- Closes a crawler's camera socket while no camera is fitted, so that the crawler can be hosed down or submerged at 1 bar.
- Datum: the socket's front face, which is flat out to 58 mm in diameter.
- Behind it lie a smooth bore of 43, 3 mm deep, and then an M42 x 1.5 thread, from 3.5 to 14 deep.
- An electrical connector of 14 diameter stands in the middle. Its tip is 3.5 mm behind the face and must not be touched.
- The socket is anodised aluminium.
- Crews remove the cap by hand tool; it shouldn't catch on debris.
- 60 a year.

This is a small threaded plug, so I turn it from 6061 bar and anodise it like the socket.

The head is 46 mm in diameter and only 3 mm high, which gives debris little to catch. Behind it, a 40 mm neck carries a 2 mm O-ring in the smooth 43 mm bore. The gap of 1.5 mm squeezes the ring by a quarter. The seal lies ahead of the thread and keeps grit out of it. Six millimetres of M42 x 1.5 follow. They carry none of the water's load: at 1 bar it presses the head onto the socket's face, with only 0.1 x π/4 x 43² = 145 N.

The threaded end reaches 9 mm into the socket and would hit the connector. A hollow of 30 mm diameter, starting 3 mm behind the face, leaves 0.5 mm in front of its tip.

Two 4 mm holes on a 22 mm circle take a pin spanner. They lie in a shallow dish and stop 2.5 mm short of the hollow.

The model, in build123d:

```python
"""Socket cap. Shuts the camera socket while no head is fitted; it takes a pin spanner."""

import math
from build123d import *

LEAD = 0.5  # chamfer on the head's outer edge
GROOVE_DEEP = 1.5
CAP_M, CAP_THREAD, CAP_D, CAP_T, CAP_DISH, CAP_HOLLOW = 42, 9, 46, 3, 32, 30
CAP_SEAL_D, CAP_SEAL_L = 43, 3  # the smooth mouth in which the O-ring of the cap or the camera seals
CAP_PINS, CAP_PIN_D = 22, 4
DOWN = (Align.CENTER, Align.CENTER, Align.MAX)
Z = Vector(0, 0, 1)


def facing(point, way):
    """A place whose z points out of the face at that point."""
    return Plane(point, z_dir=way).location


def holes(points, way):
    return Locations(*[facing(p, way) for p in points])


def circle_of(radius, count, start=0):
    return [(radius * math.cos(a), radius * math.sin(a)) for a in (math.radians(start + 360 * k / count) for k in range(count))]


def blind(d, depth):
    Cylinder(d / 2, depth, align=DOWN, mode=Mode.SUBTRACT)


def rounded(corners, plane=Plane.XY):
    """An outline through corners (u, v, radius)."""
    with BuildSketch(plane) as outline:
        with BuildLine():
            Polyline(*[c[:2] for c in corners], close=True)
        make_face()
        for u, v, radius in corners:
            if radius:
                fillet(outline.vertices().sort_by_distance((u, v, 0))[0], radius)
    return outline.sketch


def section_of(profile):
    """Half the section of a round piece, from points (radius, z)."""
    return rounded([(r, z, 0) for r, z in profile], Plane.XZ)


def cap_profile():
    r, head, neck = CAP_M / 2, CAP_D / 2, CAP_SEAL_D / 2 - GROOVE_DEEP
    return [(0, 1 - CAP_T), (CAP_DISH / 2 - 1, 1 - CAP_T), (CAP_DISH / 2, -CAP_T), (head - LEAD, -CAP_T), (head, LEAD - CAP_T), (head, 0), (neck, 0), (neck, CAP_SEAL_L),
            (r, CAP_SEAL_L), (r, CAP_THREAD - 1), (r - 1, CAP_THREAD), (CAP_HOLLOW / 2, CAP_THREAD), (CAP_HOLLOW / 2, 3), (0, 3)]


with BuildPart() as cap:
    revolve(section_of(cap_profile()), Axis.Z)
    with holes([(x, y, 1 - CAP_T) for x, y in circle_of(CAP_PINS / 2, 2)], -Z):
        blind(CAP_PIN_D, 2.5)

result = cap.part
```
